Bearing for the cutter arm's pivot, on a crawler that works in sewage. The arm swings through 65° at 10° a second on a stainless pin, 11.92 mm across. The pin is carried by an aluminium bracket 33 mm wide, with a 16 mm bore right through, chamfered 0.5 at its right mouth. One bearing goes in from each side. The arm's two side plates stand 36 mm apart, centred on the bracket, and must neither rub on it nor rattle sideways.

A side push on the tool is the worst case: it loads each bearing with up to 2 kN across the pin. Nobody will grease it, and grit gets in. Two per crawler, 50 a year.

The bearing has to carry the pin and also fill the side gap, so it is a bush with a flange. The gap is (36 − 33) / 2 = 1.5 mm on each side. The flange is 1.4 thick and leaves 0.1 to run in. At 22 mm across it gives the arm plate a broad face to slide on.

The body is 12 long, so two of them leave 9 mm free in the middle of the bracket. With the flange, and less the 0.3 chamfer at each end of the bore, the pin bears on 12.8 mm: 2,000 / (12 × 12.8) = 13 MPa, modest for bronze at this slow swing.

Phosphor bronze stands sewage and, at this slow swing, runs on stainless steel without grease, though it wears. A plastic liner would pick up grit. Wet bronze makes the aluminium round it corrode, so the bush is pressed in with retaining compound, which keeps sewage out of the seat; the bracket's face round the flange still needs watching for pits.

The outside is 16.04 mm, a press fit in the bracket. The bore is 12.0, which leaves some play on the pin even after pressing has closed it a little. Bore and seat are chamfered, and the bush is turned off the bar.

The part in CadQuery (millimetres):

```python
"""Pivot bush."""

import cadquery as cq

PRESS = {14: 0.04, 16: 0.04, 25: 0.05, 26: 0.04, 32: 0.06, 46: 0.07}  # press fit, added to the bush's outside diameter, by the size of the seat
ARM_GAP = 36
PIVOT_D = 12
PIVOT_BUSH = (16, 12)


def section(*corners):
    """Half of a turned piece through the corners (diameter, z); a third number chamfers that corner."""
    points = []
    for before, corner, after in zip(corners[-1:] + corners, corners, corners[1:] + corners[:1]):
        here = cq.Vector(corner[0] / 2, corner[1])
        if len(corner) == 2:
            points.append(here)
        else:
            points += [here + (cq.Vector(other[0] / 2, other[1]) - here).normalized() * corner[2] for other in (before, after)]
    return cq.Workplane("XZ").polyline(points).close()


def flanged_bush(bore, seat, length, flange, thickness):
    """The flange stands on z = 0, and the seat runs below it."""
    return section(
        (bore, -length, 0.3),
        (seat + PRESS[seat], -length, 0.5),
        (seat + PRESS[seat], 0),
        (flange, 0),
        (flange, thickness),
        (bore, thickness, 0.3),
    ).revolve(360, (0, 0, 0), (0, 1, 0))


BRACKET_W = ARM_GAP - 3

result = flanged_bush(PIVOT_D, *PIVOT_BUSH, 22, (ARM_GAP - BRACKET_W) / 2 - 0.1)
```
